- Side support of a floor-mounted hose reel, one at each end of the axle; the same part must serve both ends. 4,000 a year.
- Datums: floor, mid-depth, and the support's outer face.
- Axle: 250 mm up. Its pillow block stands 36.5 mm below the axle on a 140 by 38 mm foot, with two M10 bolts 105 mm apart, 36.5 mm in from the outer face.
- Floor: three M12 bolts at 95 mm pitch, 25.5 mm in, give or take 5.
- Two cross rails, welded on. Their faces lean inward 30 degrees and would meet the floor 380 mm apart.
- Lock bracket, outside the front rail's plane: two M10 bolts, 22.5 mm in, 98.5 and 148.5 mm up the slope, adjustable 10 mm upward.
- Brake tongue, 12 mm wide, reaching 41 mm below the axle, 0.5 to 12.5 mm in; it pushes 130 N fore or aft.
- Bearing load: 720 N down in road shocks. Outdoors.

Nearly everything this support meets lies on a flat face: floor, bearing, rails and lock. One 3 mm S235 blank can supply them all, laser-cut and folded with four bends of 3 mm inside radius, then welded to the rails and powder coated.

The seat is the loaded flange. At 720 N, 30.5 mm from its bend, it sees 22 N m. The notch for the brake tongue leaves 118 mm of width, so the stress is 124 MPa, about half of yield. The seat is 56 mm wide to carry the whole width of the bearing's foot.

The legs fold in 38 mm and lean 30 degrees to match the rails. The foot is 45 mm wide, with 27 by 14 mm slots across it for the floor bolts. Slots of 24 by 12 mm up both legs let the lock be lined up, and make the part symmetrical for either end.

The side is opened inside a 36 mm band to save weight. The leg and seat bends stop short of the corners, so neighbouring flanges don't collide.

CAD program (FreeCAD, mm):

```python
"""A-frame. One blank: the side lies on z = 0; foot, legs and bearing seat are folded up."""

import FreeCAD as App
import Part
from FreeCAD import Vector
from math import cos, radians, tan

AXLE_Z = 250
FRAME_W, FRAME_D = 445, 387
FRAME_T = 3
FRAME_R = 3
LEG_LEAN = 30
LEG_W, FOOT_W = 38, 45
SEAT_W = 56
SIDE_BAND = 36  # round the side's opening
RELIEF = 1.5  # the bends stop this short of the side's corners
LEG_START, FOOT_L = 3.5, 376
FOOT_RELIEF = 36  # the foot's bend stops short, so that the punch clears the legs
LEG_SLOTS, LEG_SLOT, LEG_SLOT_X = (104, 154), (24, 12), 200  # up the leg
FOOT_PITCH, FOOT_SLOT, FOOT_SLOT_X = 95, (27, 14), 197  # M12 mounting bolts
M10_CLEAR = 11
BLOCK_X = 186
BLOCK_H = 36.5
BLOCK_BOLTS = 105
BRAKE_X = 216
COLLAR_W = 12
COLLAR_PLAY = 0.4
TAIL_W = 12
LEAN = radians(LEG_LEAN)
BEND_OUT = FRAME_R + FRAME_T
SEAT_Z = AXLE_Z - BLOCK_H
SEAT_L = FRAME_D - 2 * SEAT_Z * tan(LEAN)
LEG_L = SEAT_Z / cos(LEAN)
LOW_CORNER = BEND_OUT / tan(radians(45 - LEG_LEAN / 2)) + RELIEF  # from a corner of the side to its bends
TOP_CORNER = BEND_OUT * tan(radians(45 - LEG_LEAN / 2)) + RELIEF
TAIL_NOTCH = TAIL_W + 2 * COLLAR_PLAY, FRAME_W / 2 - BRAKE_X + COLLAR_W / 2 + 1  # along the seat, and from the side's outer face


def side_outline(inset):
    """The A of a frame's side, inset from its outside faces."""
    low, high = inset, SEAT_Z - inset
    low_x, high_x = [FRAME_D / 2 - y * tan(LEAN) - inset / cos(LEAN) for y in (low, high)]
    corners = [(-low_x, low), (low_x, low), (high_x, high), (-high_x, high), (-low_x, low)]
    return Part.Face(Part.makePolygon([Vector(x, y, 0) for x, y in corners]))


def side_opening():
    opening = side_outline(SIDE_BAND).extrude(Vector(0, 0, FRAME_T))
    upright = [edge for edge in opening.Edges if edge.BoundBox.ZLength > FRAME_T / 2]
    return opening.makeFillet(10, upright)


def flange_slot(along, out, length, across, angle):
    r = across / 2
    x = length / 2 - r
    wire = Part.Wire([
        Part.LineSegment(Vector(-x, 0, -r), Vector(x, 0, -r)).toShape(),
        Part.Arc(Vector(x, 0, -r), Vector(x + r, 0, 0), Vector(x, 0, r)).toShape(),
        Part.LineSegment(Vector(x, 0, r), Vector(-x, 0, r)).toShape(),
        Part.Arc(Vector(-x, 0, r), Vector(-x - r, 0, 0), Vector(-x, 0, -r)).toShape(),
    ])
    slot = Part.Face(wire).extrude(Vector(0, FRAME_T, 0))
    return slot.rotated(Vector(0, 0, 0), Vector(0, -1, 0), angle).translated(Vector(along, 0, out))


FLANGES = [
    ((-FRAME_D / 2, 0), 0, FOOT_RELIEF, FRAME_D - FOOT_RELIEF, (FRAME_D - FOOT_L) / 2, (FRAME_D + FOOT_L) / 2, FOOT_W),
    ((FRAME_D / 2, 0), 90 + LEG_LEAN, LOW_CORNER, LEG_L - TOP_CORNER, LEG_START, LEG_L - TOP_CORNER, LEG_W),
    ((SEAT_L / 2, SEAT_Z), 180, TOP_CORNER, SEAT_L - TOP_CORNER, TOP_CORNER, SEAT_L - TOP_CORNER, SEAT_W),
    ((-SEAT_L / 2, SEAT_Z), 270 - LEG_LEAN, TOP_CORNER, LEG_L - LOW_CORNER, TOP_CORNER, LEG_L - LEG_START, LEG_W),
]
FLANGE_SLOTS = [
    [(FRAME_D / 2 + i * FOOT_PITCH, FRAME_W / 2 - FOOT_SLOT_X, *FOOT_SLOT, 90) for i in (-1, 0, 1)],
    [(up, FRAME_W / 2 - LEG_SLOT_X, *LEG_SLOT, 0) for up in LEG_SLOTS],
    [(SEAT_L / 2 + i * BLOCK_BOLTS / 2, FRAME_W / 2 - BLOCK_X, M10_CLEAR + 3, M10_CLEAR, 90) for i in (-1, 1)],
    [(LEG_L - up, FRAME_W / 2 - LEG_SLOT_X, *LEG_SLOT, 0) for up in LEG_SLOTS],
]

frame = side_outline(BEND_OUT).extrude(Vector(0, 0, FRAME_T)).cut(side_opening())
outer_mid = BEND_OUT - BEND_OUT * cos(radians(45))
inner_mid = BEND_OUT - FRAME_R * cos(radians(45))
for (corner, way, bend_from, bend_to, start, end, width), slots in zip(FLANGES, FLANGE_SLOTS):
    outer_low, outer_high = Vector(bend_from, BEND_OUT, 0), Vector(bend_from, 0, BEND_OUT)
    inner_low, inner_high = Vector(bend_from, BEND_OUT, FRAME_T), Vector(bend_from, FRAME_T, BEND_OUT)
    profile = Part.Wire([
        Part.Arc(outer_low, Vector(bend_from, outer_mid, outer_mid), outer_high).toShape(),
        Part.LineSegment(outer_high, inner_high).toShape(),
        Part.Arc(inner_high, Vector(bend_from, inner_mid, inner_mid), inner_low).toShape(),
        Part.LineSegment(inner_low, outer_low).toShape(),
    ])
    bend = Part.Face(profile).extrude(Vector(bend_to - bend_from, 0, 0))
    flange = Part.makeBox(end - start, FRAME_T, width - BEND_OUT, Vector(start, 0, BEND_OUT))
    for slot in slots:
        flange = flange.cut(flange_slot(*slot))
    for piece in (bend, flange):
        piece.Placement = App.Placement(Vector(*corner, 0), App.Rotation(Vector(0, 0, 1), way))
        frame = frame.fuse(piece)

# the notch for the brake collar's tail
frame = frame.cut(
    Part.makeBox(TAIL_NOTCH[0], 2 * BEND_OUT, TAIL_NOTCH[1], Vector(-TAIL_NOTCH[0] / 2, SEAT_Z - BEND_OUT, 0))
)

result = frame.removeSplitter()
Part.show(result)
```
